The fixed foot of a robot arm, 400 a year, carries the first joint's reducer and stops the arm at the ends of its turn. From the foot's underside and the turning axis: the reducer sits at 104 mm height on a 188 mm register, held from below by twelve M12 screws on a 154 mm circle. A 65 mm cable tube passes up the axis, its flange seated at 84 mm. At x = −244 a connector box bolts on with four M6, round a 90 x 50 mm cable opening. The foot has four M16 on a 290 mm square and 10 mm pin holes on 150 x 320. Two buffers, 56 mm across and 50 long, lie tangentially at radius 202 and height 136, their fronts on radial planes at ±161°; each may push with 57 kN. The arm tilts the base with up to 6.3 kN m. Reducer grease must drain here. Three M5 on an 81 mm circle hold the tube's flange, and one M6 keeps each buffer on its seat. Under the neck's roof a cable clamp hangs at x = −150 and 70 mm height, on two M6 set 52 mm apart across the neck, and an earth lug at x = −186, y = 18, on an M4. A 6 mm pin in the post's top, at x = −186, y = 0, zeroes the turn. The arm's turning ring passes over the post at 168 mm height, and its stop lug over the neck at 108 mm.

A hollow shape with a post that takes 57 kN calls for a tough casting, so I use ductile iron, sand-cast with the foot down.

A column of 135 mm radius with walls of about 10 mm carries the reducer on a 20 mm web. The 350 mm square foot is 22 mm thick, and a pair of gussets beside each screw leads the tilt into the column. A hollow neck brings the cables to the box's face.

The stop post is a wedge between the two buffer seats. The blow acts 34 mm above its root: 57 kN × 34 mm = 1.9 kN m, over about 13,000 mm³, is roughly 150 MPa. The iron yields near 320, but corners see more, so the root has a 5 mm radius and the roof under it is 26 mm thick.

A recess 84 mm wide under the reducer collects grease, and a drilled way leads it out to a drain plug. Foot, register, post and box face are milled.

The part in FreeCAD (millimetres):

```python
"""Base."""

import math
import FreeCAD as App
import Part
from FreeCAD import Vector

PITCH = {3: 0.5, 4: 0.7, 5: 0.8, 6: 1, 8: 1.25, 10: 1.5, 12: 1.75, 16: 2}
TAP_DRILL = {3: 2.5, 4: 3.3, 5: 4.2, 6: 5, 8: 6.8, 10: 8.5, 12: 10.2, 16: 14}
CLEARANCE = {3: 3.4, 4: 4.5, 5: 5.5, 6: 6.6, 8: 9, 10: 11, 12: 13.5, 16: 20}


def sign(way):
    return -1 if way[0] == "-" else 1


def point(way, level, u=0, v=0):
    return Vector(*{"X": (level, u, v), "Y": (u, level, v), "Z": (u, v, level)}[way[-1]])


def polar(r, angle):
    return r * math.cos(math.radians(angle)), r * math.sin(math.radians(angle))


def ring(d, count, start=0):
    return [polar(d / 2, start + k * 360 / count) for k in range(count)]


def clusters(rows, start=0):
    """Three like groups of screws, as on a cycloidal reducer's carrier. A row is a circle and its angles."""
    return [polar(d / 2, start + third + a) for third in (0, 120, 240) for d, angles in rows for a in angles]


def corners(w, h, u=0, v=0):
    return [(u + i * w / 2, v + j * h / 2) for i, j in ((1, 1), (-1, 1), (-1, -1), (1, -1))]


J1_RANGE = 155
DRAFT = 1.5
EDGE = 0.5  # cut edges that a hand meets are broken by this
CORD_ROOM = 1.6
CORD_WIDE = 2.6
J1_BUFFER = (56, 50)  # diameter and height
ZERO_PIN = 6  # each axis is zeroed with a pin through reamed holes in its two links
GREASE_PORT = 8
FOOT, FOOT_ROUND, FOOT_THICK, FOOT_PITCH = 350, 24, 22, 290
COLUMN_R, COLUMN_WALL, BASE_TOP, BASE_CEILING = 135, 10, 108, 84
NECK_END, NECK_LONG, NECK_WIDE, NECK_TOP, NECK_WALL = -244, 156, 166, 98, 14
NECK_WINDOW = (90, 50, 10, 0, 49)  # cable way into the box
RIB_APART, RIB_THICK, RIB_HEEL, RIB_TOE = 84, 10, 108, 197
J1_STOP_LEVEL, J1_STOP_HALF, J1_STOP_R, J1_STOP_OVERRUN = 136, 5, 202, 1
J1_STOP_ANGLE = J1_RANGE + J1_STOP_OVERRUN + J1_STOP_HALF
STOP_POST_TOP, STOP_POST_ROOT = 165, 5  # the post stands on a root radius
PLINTH_LONG, PLINTH_WIDE, PLINTH_LOW, PLINTH_TOP = 80, 134, 76, 102  # the thick roof that spreads the post's load to the neck's walls
J1_ZERO = (-186, 0)
SUMP, DRAIN_R, DRAIN_ANGLE = (84, 7), 134, -75  # J1's grease goes in above the gears, down through the reducer, and out here
DRAIN_LEVEL = 97
FOOT_BOLTS = corners(FOOT_PITCH, FOOT_PITCH)
FOOT_PINS = corners(150, 320)
# A set of screws: the way their heads look, the level under the heads, the level where the thread begins,
# their spots, diameter and length.
BOX_BOLTS = ("-X", NECK_END - 7, NECK_END, corners(116, 48, 0, 56), 6, 20)
CLAMP = (44, 70, 60)
CLAMP_PITCH = 52
BASE_CLAMP_X, BASE_CLAMP_LEVEL = -150, 70
BASE_CLAMP_BOLTS = ("-Z", BASE_CLAMP_LEVEL - CLAMP[2], BASE_CLAMP_LEVEL, [(BASE_CLAMP_X, s * CLAMP_PITCH / 2) for s in (1, -1)], 6, 70)
EARTH_WASHER = 1  # with the cable's lug under it
EARTH_SPOT = (-186, 18)
BASE_EARTH = ("-Z", PLINTH_LOW + 1 - EARTH_WASHER, PLINTH_LOW + 1, [EARTH_SPOT], 4, 8)
J1_CARRIER_R = 94
J1_FACE = 104
J1_CARRIER_BOLTS = clusters([(154, (-30, -10, 10, 30))])
CABLE_TUBE_D = 65
CABLE_TUBE_BOLTS = ("-Z", BASE_CEILING - 6, BASE_CEILING, ring(81, 3), 5, 12)


def outline(axis, level, points):
    """A wire through corners (u, v) or (u, v, radius)."""
    turns = []
    for k, corner in enumerate(points):
        before, at, after = (point(axis, level, *points[j % len(points)][:2]) for j in (k - 1, k, k + 1))
        if len(corner) == 2:
            turns.append((at,))
            continue
        r = corner[2]
        back, on = (before - at).normalize(), (after - at).normalize()
        half = back.getAngle(on) / 2
        reach = r / math.tan(half)
        middle = at + (back + on).normalize() * (r / math.sin(half) - r)
        turns.append((at + back * reach, middle, at + on * reach))
    edges = []
    for turn, following in zip(turns, turns[1:] + turns[:1]):
        if len(turn) == 3:
            edges.append(Part.Arc(*turn).toShape())
        edges.append(Part.makeLine(turn[-1], following[0]))
    return Part.Wire(edges)


def rect(w, h, r=0, u=0, v=0):
    return [(*c, r) if r else c for c in corners(w, h, u, v)]


def inset(points, by):
    """Moves the sides of an anticlockwise outline inward. Its rounded corners are all convex."""
    moved = []
    for k, (u, v, *r) in enumerate(points):
        before, at, after = (Vector(*points[j % len(points)][:2]) for j in (k - 1, k, k + 1))
        a, b = (at - before).normalize(), (after - at).normalize()
        s = (a + b) * (by / (1 + a.dot(b)))
        moved.append((u - s.y, v + s.x, *[q - by for q in r]))
    return moved


def prism(axis, points, start, end, draft=0):
    """Extrudes an outline along an axis from one level to another, narrowing by the draft."""
    wire = outline(axis, start, points)
    if draft:
        narrow = inset(points, abs(end - start) * math.tan(math.radians(draft)))
        return Part.makeLoft([wire, outline(axis, end, narrow)], True, True)
    return Part.Face(wire).extrude(point(axis, end - start))


def turned(profile):
    """Revolves a profile of (radius, level) or (radius, level, fillet) about Z."""
    return Part.Face(outline("Y", 0, profile)).revolve(Vector(0, 0, 0), Vector(0, 0, 1), 360)


def about_z(shape, angle):
    return shape.rotated(Vector(0, 0, 0), Vector(0, 0, 1), angle)


def edge_waste(way, level, points):
    """The metal that comes off a rim's edge."""
    under, wide = level - sign(way) * 2 * EDGE, inset(points, -EDGE)
    return prism(way, inset(wide, EDGE / 2), under, level).cut(prism(way, wide, under, level + sign(way) * EDGE, 45))


def seat(way, level, d, depth, lead=0):
    """A round machined recess, with a lead-in at its mouth."""
    r, down = d / 2, -sign(way)
    mouth = [(r + lead, level), (r, level + down * lead)] if lead else [(r, level)]
    return turned([(0, level), *mouth, (r, level + down * depth), (0, level + down * depth)])


def drill(way, level, spots, d, depth):
    return Part.Compound([Part.makeCylinder(d / 2, depth, point(way, level, *spot), point(way, -sign(way))) for spot in spots])


def tapped(way, head, joint, spots, d, length, depth=0):
    """Blind tapped holes for a set of screws, with the depth of the full thread."""
    depth = depth or math.ceil(length - abs(head - joint) + 1.5 * PITCH[d])
    return [drill(way, joint, spots, d, depth), drill(way, joint, spots, TAP_DRILL[d], depth + 2 * PITCH[d])]


def stop_post():
    """A wedge between the buffers' seats, which runs on past the neck's end."""
    turn = App.Rotation(Vector(0, 0, 1), J1_STOP_ANGLE)
    tip, heel = (turn.multVec(Vector(J1_STOP_R + out, J1_BUFFER[1], 0)) for out in (-J1_BUFFER[0] / 2 - 6, J1_BUFFER[0] / 2 + 8))
    half = [(tip.x, tip.y, 2), (heel.x, heel.y, 10), (NECK_END - 8, heel.y)]
    return half + [(x, -y, *r) for x, y, *r in half[::-1]]


def base_skin():
    column = turned([(0, 5), (COLUMN_R + 2, 5), (COLUMN_R - 2, BASE_TOP - 1, 4), (0, BASE_TOP - 1)])
    r = J1_CARRIER_R + 20
    land = Part.makeCone(r, r - math.tan(math.radians(20)), 1, Vector(0, 0, BASE_TOP - 1))
    foot = prism("Z", rect(FOOT, FOOT, FOOT_ROUND), 0, FOOT_THICK, DRAFT)
    skin = column.fuse([land, foot]).removeSplitter()
    root = [e for e in skin.Edges if isinstance(e.Curve, Part.Circle)
            and e.Curve.Radius > COLUMN_R - 5 and abs(e.Curve.Center.z - FOOT_THICK) < 0.01]
    skin = skin.makeFillet(6, root)

    low = NECK_WIDE / 2
    high = low - NECK_TOP * math.tan(math.radians(DRAFT))
    neck = prism("X", [(-low, 0), (low, 0), (high, NECK_TOP, 10), (-high, NECK_TOP, 10)], NECK_END, NECK_END + NECK_LONG)

    gussets = []
    for angle in range(45, 360, 90):  # a pair of gussets beside each bolt
        for side in (1, -1):
            toe = rect(RIB_TOE - RIB_HEEL, RIB_THICK + 4, 4, (RIB_TOE + RIB_HEEL) / 2, side * RIB_APART / 2)
            crest = rect(13, RIB_THICK, 4, RIB_HEEL + 6.5, side * RIB_APART / 2)
            gusset = Part.makeLoft([outline("Z", FOOT_THICK - 2, toe), outline("Z", BASE_TOP - 6, crest)], True, True)
            gussets.append(about_z(gusset, angle))

    post = stop_post()
    plinth = prism("Z", rect(PLINTH_LONG + 24, PLINTH_WIDE, 8, NECK_END + PLINTH_LONG / 2 - 12), NECK_TOP - 1, PLINTH_TOP, 10)
    plinth = plinth.fuse(prism("Z", post, PLINTH_TOP - 1, STOP_POST_TOP))
    plinth = plinth.cut(Part.makeBox(40, FOOT, FOOT, Vector(NECK_END - 40, -FOOT / 2, 0))).removeSplitter()
    root = [e for e in plinth.Edges if abs(e.CenterOfMass.z - PLINTH_TOP) < 0.01
            and abs(e.CenterOfMass.y) < post[1][1] + 0.5 and e.CenterOfMass.x < post[0][0] + 1]
    plinth = plinth.makeFillet(STOP_POST_ROOT, root)

    return skin.fuse([neck, plinth, *gussets]).removeSplitter()


def base_room():
    r, top = COLUMN_R - COLUMN_WALL, BASE_TOP - COLUMN_WALL - 4
    room = turned([(0, -10), (r + 2, -10), (r - 1, top, 8), (J1_CARRIER_R + 10, top, 5), (J1_CARRIER_R + 1, BASE_CEILING - 3),
                   (CABLE_TUBE_D / 2 - 3, BASE_CEILING - 3), (CABLE_TUBE_D / 2 - 3, BASE_TOP + 10), (0, BASE_TOP + 10)])
    room = room.fuse(prism("Z", rect(NECK_LONG - NECK_WALL, NECK_WIDE - 2 * COLUMN_WALL, 8, NECK_END + (NECK_LONG + NECK_WALL) / 2),
                           -10, NECK_TOP - COLUMN_WALL, DRAFT))
    room = room.cut(prism("Z", rect(CLAMP[0] + 8, CLAMP[1] + 8, 6, BASE_CLAMP_X), NECK_TOP, BASE_CLAMP_LEVEL, 3))
    room = room.cut(prism("Z", rect(PLINTH_LONG, NECK_WIDE, 0, NECK_END + PLINTH_LONG / 2), NECK_TOP, PLINTH_LOW, 3))  # thick roof under the stop post
    room = room.cut(about_z(prism("Z", rect(60, 22, 0, 108), NECK_TOP, BASE_CEILING + 3, 5), DRAIN_ANGLE))  # rib round the drain
    return room.fuse(prism("X", rect(*NECK_WINDOW), NECK_END - 15, NECK_END + 25)).removeSplitter()


def base_edges():
    """The foot, the stop post's top, and the post's end above its root."""
    f, w = FOOT / 2, NECK_WIDE / 2
    sole = [(f, -f, FOOT_ROUND), (f, f, FOOT_ROUND), (-f, f, FOOT_ROUND), (-f, w),
            (NECK_END, w), (NECK_END, -w), (-f, -w), (-f, -f, FOOT_ROUND)]
    post = stop_post()
    wide, high = 2 * post[1][1], STOP_POST_TOP - PLINTH_TOP
    end = edge_waste("-X", NECK_END, rect(wide, 2 * high, 0, 0, PLINTH_TOP))
    end = end.cut(prism("X", rect(NECK_WIDE, 2 * (PLINTH_TOP + 2 * STOP_POST_ROOT)), NECK_END + 2 * EDGE, NECK_END))
    return [edge_waste("-Z", 0, sole), edge_waste("+Z", STOP_POST_TOP, post), end]


BASE_SEATS = [
    seat("+Z", BASE_TOP, 2 * J1_CARRIER_R, BASE_TOP - J1_FACE, 0.8),
    seat("+Z", J1_FACE, *SUMP),
    seat("+Z", J1_FACE - SUMP[1], CABLE_TUBE_D, J1_FACE - SUMP[1] - BASE_CEILING + 1, 0.5),
    seat("-Z", BASE_CEILING - 3, 2 * J1_CARRIER_R - 8, 3),
    seat("-Z", BASE_CEILING, CABLE_TUBE_D + 2 * CORD_WIDE, CORD_ROOM),  # the step for an O-ring
]
BASE_HOLES = [
    drill("+Z", FOOT_THICK, FOOT_BOLTS, CLEARANCE[16], FOOT_THICK),
    drill("+Z", FOOT_THICK, FOOT_BOLTS, 34, 2),
    drill("-Z", 0, FOOT_PINS, 10, FOOT_THICK),
    drill("-Z", BASE_CEILING, J1_CARRIER_BOLTS, CLEARANCE[12], J1_FACE - BASE_CEILING),
    *tapped(*CABLE_TUBE_BOLTS),
    *tapped(*BASE_CLAMP_BOLTS),
    drill("+Z", STOP_POST_TOP, [J1_ZERO], ZERO_PIN, 10),
    *tapped(*BOX_BOLTS, depth=NECK_WALL + 3),
    drill("-Z", PLINTH_LOW, [EARTH_SPOT], 16, 1),
    *tapped(*BASE_EARTH),
]

drain_d, drain_depth = TAP_DRILL[GREASE_PORT], DRAIN_R - SUMP[0] / 2 + 2
DRAIN_WAY = [about_z(tool, DRAIN_ANGLE) for tool in (
    drill("+X", DRAIN_R, [(0, DRAIN_LEVEL)], drain_d, drain_depth),
    Part.makeCone(drain_d / 2, 0, 0.3 * drain_d, Vector(DRAIN_R - drain_depth, 0, DRAIN_LEVEL), Vector(-1, 0, 0)),
    drill("+X", DRAIN_R, [(0, DRAIN_LEVEL)], GREASE_PORT, 12),
)]

buffer_holes = []
for way, side in (("-Y", 1), ("+Y", -1)):
    bolt = (way, side * (J1_BUFFER[1] - 4), side * J1_BUFFER[1], [(J1_STOP_R, J1_STOP_LEVEL)], 6, 12)
    buffer_holes += [about_z(tool, side * J1_STOP_ANGLE) for tool in tapped(*bolt)]

base = base_skin()
for waste in (base_room(), *base_edges(), *BASE_SEATS, *BASE_HOLES, *DRAIN_WAY, *buffer_holes):
    base = base.cut(waste)

result = base.removeSplitter()
Part.show(result)
```
